A link of two parallel plates pushes the jaw of an excavator grab. At the jaw's end a boss joins the plates and houses the bearing. Measure from the boss's middle.

- Link plates: wear steel of 450 HB, 25 mm thick, centred 34.5 mm to each side, welded on through holes of 85.4 mm.
- Two press-in bushes, 68 mm outside and 40 mm long, one from each end, for a 60 mm pin.
- The jaw's levers leave 170 mm between them. At each end, 5 mm of that go to the bush's flange, a shim and play.
- Force through the link: up to 373 kN.
- A standard M10 x 1 grease nipple must feed both bushes.
- Build 150 a year for muddy sites.

Taking 5 mm off each end of the 170 mm gap gives a length of 160 mm. The bushes then centre 60 mm from the middle and the plates 34.5 mm, so the boss bends under 186.5 kN × 25.5 mm = 4.8 kN·m.

A tube of 85 mm outside and 68 mm bore has a wall of 8.5 mm. With the nipple's hole on its worst side, the stress is about 150 MPa. S355 carries that and welds readily. The plates are the harder partner: 25 mm of 450 HB steel can crack beside the bead if welded cold, so they are preheated to about 125 °C and welded with low-hydrogen wire.

The nipple goes in at mid-length, on an 18 mm spot face 1 mm deep. The space between the two bushes then acts as a grease chamber for both.

The boss is turned from tube with some stock left in the bore. Welding pulls it out of line, so both seats are ground in one pass afterwards. Each end has a 1 mm chamfer to start the bush.

The part in FreeCAD (millimetres):

```python
"""Link boss. Its axis is z and one end lies at z = 0, so the middle that the brief measures from is at z = LINK_BOSS_L / 2."""

import FreeCAD as App
import Part
from FreeCAD import Vector

SEAT_D = 68
BOSS_D = 85
LEAD = 1  # lead-in chamfer of bores
END_PLAY = 0.5  # beside each bush flange and its shim
SHIM_T = 2  # chosen from 0.5 to 4 to suit each weldment's width
JAW_PITCH, JAW_T, LEVER_GAP = 234, 20, 2
LEVER_T = 20
FLANGE = (76, 2.5)
NIPPLE_D = 10
SPOT_D = 18
WEB_W = JAW_PITCH - JAW_T
LEVER_X = (WEB_W - LEVER_T) / 2 - LEVER_GAP
SEAL_GAP = FLANGE[1] + SHIM_T + END_PLAY
LINK_BOSS_L = 2 * (LEVER_X - SEAL_GAP) - LEVER_T


def rims(part, radius, z):
    """The full circles of that radius at that height."""
    return [e for e in part.Edges if isinstance(e.Curve, Part.Circle) and e.isClosed() and abs(e.Curve.Radius - radius) < 1e-3 and abs(e.Curve.Center.z - z) < 1e-3]


boss = Part.makeCylinder(BOSS_D / 2, LINK_BOSS_L)
boss = boss.cut(Part.makeCylinder(SEAT_D / 2, LINK_BOSS_L + 2, Vector(0, 0, -1)))
boss = boss.makeChamfer(LEAD, rims(boss, SEAT_D / 2, 0) + rims(boss, SEAT_D / 2, LINK_BOSS_L))
boss = boss.cut(Part.makeCylinder(SPOT_D / 2, 2, Vector(BOSS_D / 2 - 1, 0, LINK_BOSS_L / 2), Vector(1, 0, 0)))
boss = boss.cut(Part.makeCylinder(NIPPLE_D / 2, BOSS_D / 2, Vector(0, 0, LINK_BOSS_L / 2), Vector(1, 0, 0)))

result = boss
Part.show(result)
```
